A power board and a small computer need a common carrier on the back of a robot's column. The column is two upright 25.4 mm square tubes, 136 mm between centres, with M4 threads in their rear faces at heights of 232 and 622 mm. Seen from behind, with x to the right of the column's middle, the board (160 x 110 mm, M3) has holes at x = 0 and ±74, at heights of 291 and 389 mm, and must stand 10 mm off the tubes' rear faces; the computer (130 x 120 x 42 mm, 0.75 kg, M3) has holes at x = ±45, at heights of 469 and 601 mm. A sensor lead must pass forward near x = 30 at a height of 430 mm, and looms from below and to the upper body need tying down. It is used indoors, and 500 are needed a year.

Everything here mounts on one plane, so the tray is a flat sheet of 1.52 mm DC01, laser cut and zinc plated, with no bends. It is 184 mm wide and 425 mm high and screws to the tubes at four points. The free width between the tubes is only 136 − 25.4 = 111 mm, so thin sheet is enough for about a kilogram.

Six pressed-in standoffs carry the board. The outer four stand over the tubes, so they must finish flush at the back. The computer's four clinch nuts do project there, but at x = ±45 they clear the tubes, which begin at 55 mm.

A 25 mm hole takes a rubber grommet for the sensor lead, since a cut edge would chafe it. Three pairs of slots, each with a 6 mm bridge between them, hold cable ties, two near the bottom and one about level with the grommet.

The model, in CadQuery:

```python
"""Tray. Lies on the uprights' rear faces: its x is the robot's right, its y the height."""

import cadquery as cq

CLEAR = {3: 3.4, 4: 4.5, 5: 5.5, 6: 6.6, 8: 9}  # ISO 273 medium clearance holes
LIGHT = 1.52
CLINCH = {3: 4.2, 4: 5.4, 5: 6.4}
GROMMET_D = 25
TUBE_X = 68
TRAY_Z, TRAY_W, TRAY_SCREWS, TRAY_GROMMET = (215, 640), 184, (232, 622), (-30, 430)
TRAY_TIES = [(-24, 226), (24, 226), (44, 425)]
NAVIGATOR_Z = 535
NAVIGATOR_SCREWS = [(s * 45, t * 66) for s in (1, -1) for t in (1, -1)]
BOARD_Z = 340
BOARD_HOLES = [(x, t * 49) for x in (-74, 0, 74) for t in (1, -1)]


def tie_slots(spots):
    """The centres of a pair of slots at each spot, with a bridge between them for a cable tie."""
    return [(x + s * 11 / 2, y) for x, y in spots for s in (1, -1)]


result = (
    cq.Workplane("XY", origin=(0, TRAY_Z[0], 0))
    .box(TRAY_W, TRAY_Z[1] - TRAY_Z[0], LIGHT, centered=(True, False, False))
    .edges("|Z")
    .fillet(8)
    .faces(">Z")
    .workplane(origin=(0, 0, 0))
    .pushPoints(tie_slots([(-x, z) for x, z in TRAY_TIES]))
    .slot2D(9, 5, 90)
    .cutThruAll()
    .pushPoints([(s * TUBE_X, z) for s in (1, -1) for z in TRAY_SCREWS])
    .hole(CLEAR[4])
    .pushPoints([(x, BOARD_Z + y) for x, y in BOARD_HOLES])
    .hole(CLINCH[3])
    .pushPoints([(x, NAVIGATOR_Z + y) for x, y in NAVIGATOR_SCREWS])
    .hole(CLINCH[3])
    .pushPoints([(-TRAY_GROMMET[0], TRAY_GROMMET[1])])
    .hole(GROMMET_D)
)
```
